A toothed rack drives the carving head along a welded steel beam. Design what the rack stands on.

Datum: the beam's top face and front face. The beam is 150 mm deep with 12 mm corner radii.

- Rack: 1500 mm long, 20 mm high, its back 18 mm behind the front face, its pitch line 18.5 mm further. Twelve M6 screws at 125 mm pitch, 27 mm behind the front face, reach 12 mm below its underside.
- The rack's underside must lie 20 mm above the beam, true to the guide rails, whose seats are finished on the beam after welding.
- The pinion's end screw and washer sweep from 47 mm behind the front face backward, as low as 16 mm above the beam.
- Force: 1.7 kN along the rack, about 0.65 kN across it, away from the pinion, and, as the teeth are helical, 0.6 kN up or down.
- 200 a year, behind covers.

Tube walls are neither flat nor thick enough to carry a rack, so a bar is welded on and finished in place. S235 flat bar matches the beam and welds readily.

It starts 25 mm high. After welding, 5 mm is milled off, aligned on the rail seats, which removes the weld's distortion and makes the rack parallel to the rails in height. Sideways the bar doesn't locate it: the rack is set parallel to the rails with a dial gauge, within the 0.3 mm that M6 screws can shift each way in its 6.6 mm holes, before they are tightened. The finished section is 20 x 20 mm.

At 20 mm wide it runs from 17 to 37 mm behind the front face. That supports the whole rack body, leaves 5 mm of flat beam in front for the weld, and stays 10 mm clear of the pinion's washer. Twelve M6 threads at 125 mm pitch go through the full height, so the screws' 12 mm of grip, twice their diameter, lies wholly in the bar. The peak drive force is about 140 N a screw. Lift and cross force together tip the rack about its back edge, 9 mm from the screws: if one screw took it all, (0.6 x 18.5 + 0.65 x 10) / 9 = about 2 kN, well under the 5 kN or so with which a tightened M6 clamps.

The model, in CadQuery:

```python
"""X rack seat, as finished.

Origin: the middle of its underside, on the beam's top face and 27 mm behind its front face. x runs along the beam, y backward, z up.
"""

import cadquery as cq

RACK_PITCH = 125
X_RACK_L = 1500
X_RACK_SEAT = (20, 20)

length = X_RACK_L
pitch = RACK_PITCH
d = 6

w, top = X_RACK_SEAT
result = (
    cq.Workplane("XY")
    .box(length, w, top, centered=(True, True, False))
    .faces(">Z")
    .workplane(origin=(0, 0, top))
    .rarray(pitch, 1, round(length / pitch), 1)
    .hole(d)
)
```
